- Outer front skin of a ducted fan's pod, from the inlet lip to the straight middle part.
- Datum: the pod's axis, with z aft from the lip.
- Fan case: its front edge ends at radius 143, z = 0, in weldable 1.2 mm aluminium. The joint must be smooth for the air entering the fan.
- Middle skin: outside radius 167, starting at z = 132.1.
- Support: a carrier with five narrow pads, each 8 mm wide, at radius 166.3, from z = 124 to 140. The middle skin needs the rear half of them.
- Keep clear inside: a wrap of radius 141.7, from z = 55 to 115.
- Air at 70 m/s presses on the frontal ring: 3.0 kPa × 0.023 m² = 70 N.
- In the hover, the air drawn in sucks the lip forward with at most half of the fan's thrust: 1.1 kN / 2 = 550 N.
- Rain, grit and sun.
- 48 a year.

Since the cowl is round and lightly loaded, I spin it from 0.6 mm 5052-H32. The weld at its front edge lies across the pull of the hover and would bend, so I count only on the glue at the rear. Each of the carrier's five pads then holds 550 / 5 = 110 N. That is 110 / (8 × 7.9) = 1.7 MPa in the glue, where a structural epoxy holds over 10 MPa, and 110 / (8 × 0.6) = 23 MPa in the sheet, which even when soft yields at about 65 MPa. It starts as a cup whose bottom is then cut out. At 48 a year one mandrel is enough, and there is no lengthwise seam in the airflow.

The outside follows an arc of about 340 mm radius, which runs tangent into the 167 mm cylinder at z = 116. The last 16 mm are straight, so the cowl lies flat on the carrier's pads with a 0.1 mm bond line. It ends at z = 131.9, 0.2 mm short of the middle skin.

At the front the sheet turns inward round a 4.5 mm outside radius and ends at radius 143.05. There it meets the fan case edge to edge for a weld. The alloy suits both spinning and that weld. The small radius keeps the pod slim, but costs some thrust in the hover.

The part in build123d (millimetres):

```python
"""Inlet cowl."""

import math
from functools import cache
from build123d import *

Z = Vector(0, 0, 1)
LEAD_IN = 0.5  # chamfer at seats and shaft ends
SKIN = 0.6
BUTT = 0.2  # gap between two panels
POD_R = 167
BARREL = (116, 350)  # the straight part of the cowl
LIP_END, COWL_END = (148, 4), (134, 502)  # radius and place where the cowl's arcs end
DUCT_R = 136.5
LINER = 0.8
COWL_T = SKIN
LIP_R, EXIT_R, CASE_T, LIP_ROUND = 143, 129.5, 1.2, 6  # where cowls and ducts are welded together; the wall round the fan, and the radius inside its lip
CASE_SEAT = (10.5, 4)
MOTOR = (140, 340)  # between the two vane carriers
CARRIER_T = 16
CORE_R = 66
NOZZLE_R = 104
NOZZLE_START = 460
NOZZLE_END = (92, 565)
CONE_TIP = 628
NOZZLE_T = 1
CONE_START = 417


def bend(before, corner, after, radius):
    """Start, middle and end of the arc that rounds a corner."""
    u, v = (before - corner).normalized(), (after - corner).normalized()
    if not radius:
        return corner, corner, corner
    half = math.acos(max(u.dot(v), -1)) / 2
    return corner + u * (radius / math.tan(half)), corner + (u + v).normalized() * (radius / math.sin(half) - radius), corner + v * (radius / math.tan(half))


def outline(*corners, radius=0):
    """A flat face through corners (x, y) or (x, y, radius)."""
    points = [Vector(*c[:2]) for c in corners]
    arcs = [bend(points[k - 1], points[k], points[(k + 1) % len(points)], c[2] if len(c) > 2 else radius) for k, c in enumerate(corners)]
    edges = []
    for (start, middle, end), following in zip(arcs, arcs[1:] + arcs[:1]):
        if (end - start).length > 1e-6:
            edges.append(Edge.make_three_point_arc(start, middle, end))
        if (following[0] - end).length > 1e-6:
            edges.append(Edge.make_line(end, following[0]))
    return Face(Wire(edges))


def grown(corners, gap):
    """A counter-clockwise outline, larger by a gap all round."""
    points, result = [Vector(*c[:2]) for c in corners], []
    for k, (p, c) in enumerate(zip(points, corners)):
        a, b = (p - points[k - 1]).normalized().cross(Z), (points[(k + 1) % len(points)] - p).normalized().cross(Z)
        q = p + (a + b) * (gap / (1 + a.dot(b)))
        result.append((q.X, q.Y, c[2] + gap * math.copysign(1, a.cross(b).Z)))
    return result


def half_profile(corners):
    """The section of a round piece from corners (radius, z), ready to revolve about z."""
    return Plane.XZ * outline(*corners)


def aim(at, way, x=None):
    """The place at a point whose z points this way."""
    return Plane(origin=tuple(at), x_dir=x, z_dir=tuple(way)).location


def drill(holes):
    """Cuts holes into the piece that is being built."""
    tools = []
    for hole in holes:
        r, depth = hole.get("ream", hole["d"]) / 2, hole["depth"]
        if "seat" in hole:
            wall = [(r + LEAD_IN, 0), (r, LEAD_IN), (r, depth), (0, depth)]
        elif "countersink" in hole:
            wall = [(hole["countersink"] / 2, 0), (r, hole["countersink"] / 2 - r), (r, depth), (0, depth + 0.6 * r)]
        else:
            wall = [(r, depth), (0, depth + 0.6 * r)]
            wall = [(hole["tap"] / 2, 0), (hole["tap"] / 2, hole["tap_depth"]), (r, hole["tap_depth"]), *wall] if "tap" in hole else [(r, 0), *wall]
        tools.append(aim(hole["at"], hole["along"]) * Solid.revolve(half_profile([(0, -1), (wall[0][0], -1), *wall[0 if "seat" in hole or "countersink" in hole else 1:]]), 360, Axis.Z))
    if tools:
        add(tools, mode=Mode.SUBTRACT)


def turned(corners, holes=()):
    with BuildPart() as piece:
        revolve(half_profile(corners), Axis.Z)
        drill(holes)
    return piece.part


FRONT_FACE, REAR_FACE = MOTOR[0] - CARRIER_T, MOTOR[1] + CARRIER_T
COWL_SEAMS = (FRONT_FACE + CARRIER_T / 2, REAR_FACE - CARRIER_T / 2)  # on the carriers' spokes


def cowl_corner(front):
    """An arc of the cowl as a rounded corner, and the radius at which its tangent reaches the end of the cowl."""
    start, (r, z), end = (BARREL[0], LIP_END, 0) if front else (BARREL[1], COWL_END, COWL_END[1] + 3)
    arc = ((z - start) ** 2 + (POD_R - r) ** 2) / (2 * (POD_R - r))
    slope = math.asin((z - start) / arc)
    return (POD_R, start + arc * math.tan(slope / 2), arc), (r - (end - z) * math.tan(slope), end)


def inside_of(corners, thickness):
    """A profile that runs aft, moved toward the axis by a thickness."""
    ends = [Vector(*corners[k][:2]) + (Vector(*corners[j][:2]) - Vector(*corners[i][:2])).normalized().cross(Z) * -thickness for k, i, j in ((0, 0, 1), (-1, -2, -1))]
    return [(ends[0].X, ends[0].Y), *grown([(*c, 0)[:3] for c in corners], -thickness)[1:-1], (ends[1].X, ends[1].Y)]


INLET_ARC, INLET_LIP = cowl_corner(True)
EXIT_ARC, EXIT_LIP = cowl_corner(False)
SPUN = {"Inlet cowl": (inside_of([(LIP_R + 0.05, 0), (*INLET_LIP, 4.5), INLET_ARC, (POD_R, COWL_SEAMS[0] - BUTT / 2)], COWL_T), COWL_T),
        "Fan case": ([(LIP_R, 0), (LIP_R - LIP_ROUND, 0, LIP_ROUND), (DUCT_R, 20, 150), (DUCT_R, FRONT_FACE + CASE_SEAT[1])], CASE_T),
        "Aft cowl": (inside_of([(POD_R, COWL_SEAMS[1] + BUTT / 2), EXIT_ARC, (*EXIT_LIP, 3), (EXIT_R + LINER + 0.05, EXIT_LIP[1])], COWL_T), COWL_T),
        "Aft duct": ([(DUCT_R, REAR_FACE), (DUCT_R, 420, 400), (EXIT_R, EXIT_LIP[1] - 10, 60), (EXIT_R, EXIT_LIP[1])], LINER),
        "Nozzle": ([(NOZZLE_R - NOZZLE_T, NOZZLE_START), (NOZZLE_R - NOZZLE_T, 510, 180), (NOZZLE_END[0] - NOZZLE_T, NOZZLE_END[1] - 0.4)], NOZZLE_T),
        "Tail cone": (inside_of([(CORE_R, CONE_START), (CORE_R, 500, 300), (3.6, CONE_TIP, 2.5), (2, CONE_TIP)], LINER), LINER)}


def spun(name, holes=()):
    inside, thickness = SPUN[name]
    return turned([*inside, *reversed(inside_of(inside, -thickness))], holes)


@cache
def make_inlet_cowl():
    return spun("Inlet cowl")


result = make_inlet_cowl()
```
